A pipette's volume is set by screwing a spindle through this nut, which slides with the plunger but must not turn. Its return to a fixed stop starts every stroke, and 0.04 mm of stroke is 0.1 µL.
- Spindle: stainless, M5 × 0.4. It makes 19 turns from end to end, limited by a Ø7 clip below the nut and a hexagon's shoulder above it, 13.6 mm apart.
- Guide: a moulded hexagonal bore, 10.3 mm across flats where the nut rests and 10.1 mm where its travel ends, 11 mm lower.
- Upper stop: a flat face with a Ø6.8 hole, square to the axis. A spring holds the nut there with 4 to 6 N, depending on the volume set, rising to 7 N when the plunger is down.
- Dial torque is up to 40 N mm.
- The thread has to run smoothly for the life of the instrument.
- 50,000 a year.

The nut has to carry a fine thread and a stop face that is square to it. I turn it from brass hexagon bar and cut face and thread in one holding. Brass runs on a stainless screw without the galling that a stainless nut would risk, and C360 cuts cleanly at a pitch of 0.4 mm.

The length follows from the spindle: 13.6 − 19 × 0.4 = 6 mm, which also gives 15 turns of thread.

The bar is 10 mm across flats. In the 10.3 mm bore the nut can turn about 3.5° either way before its corners touch. That moves the spindle by 0.4 × 3.5 / 360 = 0.004 mm, or 0.01 µL. At the upper stop the spring always loads the same thread flanks, so axial play does not reach the stroke.

Both ends are chamfered to Ø10.6 at the face. This takes off the hexagon's sharp corners, which would otherwise dig into the plastic guide as the nut slides.

CAD program (FreeCAD, mm):

```python
"""Volume nut."""

import math

import FreeCAD as App
import Part
from FreeCAD import Vector

SCREW_D = 5
NUT_AF = 10
NUT_L = 6
NUT_FACE = 10.6  # end faces inside their chamfers


def turned(*points):
    """A solid of revolution about z, from (radius, height) points."""
    # the seam lies on +y, over the middle of a flat
    corners = [Vector(0, r, z) for r, z in points]
    half = Part.Face(Part.makePolygon(corners + corners[:1]))
    return half.revolve(Vector(0, 0, 0), Vector(0, 0, 1), 360)


r = NUT_FACE / 2
corner_r = NUT_AF / 2 / math.cos(math.radians(30))
corners = [
    Vector(corner_r * math.cos(math.radians(a)), corner_r * math.sin(math.radians(a)), 0)
    for a in range(0, 360, 60)
]
nut = Part.Face(Part.makePolygon(corners + corners[:1])).extrude(Vector(0, 0, NUT_L))
nut = nut.common(turned((SCREW_D / 2, 0), (r, 0), (r + 0.6, 0.6), (r + 0.6, NUT_L - 0.6), (r, NUT_L), (SCREW_D / 2, NUT_L)))

result = nut
Part.show(result)
```
